The body of a roller that throws soft balls.

- A plug in each end carries it on a shaft. The plugs' spigots are 57.4 mm across and 15 mm long, their rims are 198 mm apart, and they are to be glued in.
- Rubber belting, 2 mm thick, is glued round the outside.
- It turns at 5,300 rpm. A ball rolls between it and a fixed surface, so it leaves at half the rubber's speed at most; at least 8 m/s is wanted.
- There is room for 70 mm diameter over the rubber.
- A squeezed ball presses on the middle with up to about 110 N. The motor's peak torque is 0.45 N m.
- Indoors; one a year.

For a ball at 8 m/s the rubber must run at 16 m/s, which takes at least 58 mm diameter at 5,300 rpm. Standard ABS pipe of 63 mm gives 67 mm over the rubber, 18.6 m/s, and stays within the 70 mm. It is light, so it spins up quickly, and it glues well.

The loads are small. 110 N in the middle of 198 mm gives 5.4 N m; with a 3 mm wall (8,100 mm³) that is 0.7 MPa.

What matters is running true. A pipe's wall varies, so its raw inside would hold the plugs off centre. The pipe is sawn, faced to 198 mm, and bored at both ends to 57.5 mm, 16 mm deep. That leaves 0.1 mm on the diameter for glue, and 1 mm beyond the spigot, so the plug's rim seats on the faced end.

The part in OpenSCAD (millimetres):

```openscad
// Shooter tube.

$fn = 96;

FLANGE = 1.5;  // of a flanged ball bearing
ROLLER_D = 63;
ROLLER_WALL = 3;
PLUG_SEAT = 57.5;
PLUG_SEAT_L = 16;
PLUG_RIM = 12;
PLUG_HUB = 12;
END_PLAY = 0.5;  // at each end of a sawn roller
SHOOTER_Y = 125;
SHOOTER_L = 2 * (SHOOTER_Y - FLANGE - PLUG_RIM - PLUG_HUB - END_PLAY);

eps = 0.01;

module boss(d, z0, z1) {
    translate([0, 0, z0])
        cylinder(d = d, h = z1 - z0);
}

module tube(length) {
    difference() {
        boss(ROLLER_D, 0, length);
        boss(ROLLER_D - 2 * ROLLER_WALL, -eps, length + eps);
        boss(PLUG_SEAT, -eps, PLUG_SEAT_L);
        boss(PLUG_SEAT, length - PLUG_SEAT_L, length + eps);
    }
}

tube(SHOOTER_L);
```
